On the face of a cleaning robot, a glass of 376 x 184 mm with fully round ends must be fixed in a plastic frame without visible fasteners, 3,000 times a year. Centred behind the glass is a screen of 266 x 158 mm, bonded to it, which passes through a 268 x 160 mm window in the frame's flat seat; the glass may stand up to 2 mm off the seat. Four round wells, 19 mm across, also open in the seat, 153 mm to either side of its middle and 30 mm above and below it. Glass and screen weigh 0.85 kg together, and between 5 and 40 °C the plastic grows and shrinks more than the glass, by up to 0.23 mm at each end.

Weight is no problem for a bond of this size. The tape bridges the four wells; the some 175 cm² of it that lie on the seat carry 8.3 N, about 0.5 kPa. What matters is the movement between glass and plastic.

A thin, hard glue line would pass that movement on as stress in the glass. A double-sided foam tape 1 mm thick shears by 0.23 mm at the ends, less than a quarter of its thickness, and stays soft enough to follow. It also evens out a seat that is not quite flat.

The tape is one closed ring, cut on a steel-rule die, so there is no joint to let water in. Its outline stays 0.3 to 0.5 mm inside the edge of the glass and does not show. The opening matches the frame's window and leaves 1 mm round the screen. The strips above and below the screen are 11.5 mm wide, and about 4 mm remain at the corners of the window, where the round ends come close.

CAD program (FreeCAD, mm):

```python
"""Glass tape."""

import FreeCAD as App
import Part
from FreeCAD import Vector

GLASS_W = 376
GLASS_H = 184
SCREEN_W = 266
SCREEN_H = 158
TAPE_T = 1  # the foam tape behind the glass lets the bezel grow with heat


def about(w, h, r, z):
    """A w x h oblong about the Z axis, with corners of radius r."""
    x, y = w / 2, h / 2
    a, b = x - r, y - r
    up = Vector(0, 0, 1)
    return Part.Wire([
        Part.makeLine(Vector(-a, -y, z), Vector(a, -y, z)),
        Part.makeCircle(r, Vector(a, -b, z), up, 270, 360),
        Part.makeLine(Vector(x, -b, z), Vector(x, b, z)),
        Part.makeCircle(r, Vector(a, b, z), up, 0, 90),
        Part.makeLine(Vector(a, y, z), Vector(-a, y, z)),
        Part.makeCircle(r, Vector(-a, b, z), up, 90, 180),
        Part.makeLine(Vector(-x, b, z), Vector(-x, -b, z)),
        Part.makeCircle(r, Vector(-a, -b, z), up, 180, 270),
    ])


def prism(outline, height):
    return Part.Face(outline).extrude(Vector(0, 0, height))


SCREEN_WINDOW = about(SCREEN_W + 2, SCREEN_H + 2, 3, -TAPE_T)
GLASS_TAPE = (about(GLASS_W - 1, GLASS_H - 1, GLASS_H / 2 - 1, -TAPE_T), SCREEN_WINDOW)


def gasket_ring(outside, inside, thick):
    return prism(outside, thick).cut(prism(inside, thick))


result = gasket_ring(*GLASS_TAPE, TAPE_T)
Part.show(result)
```
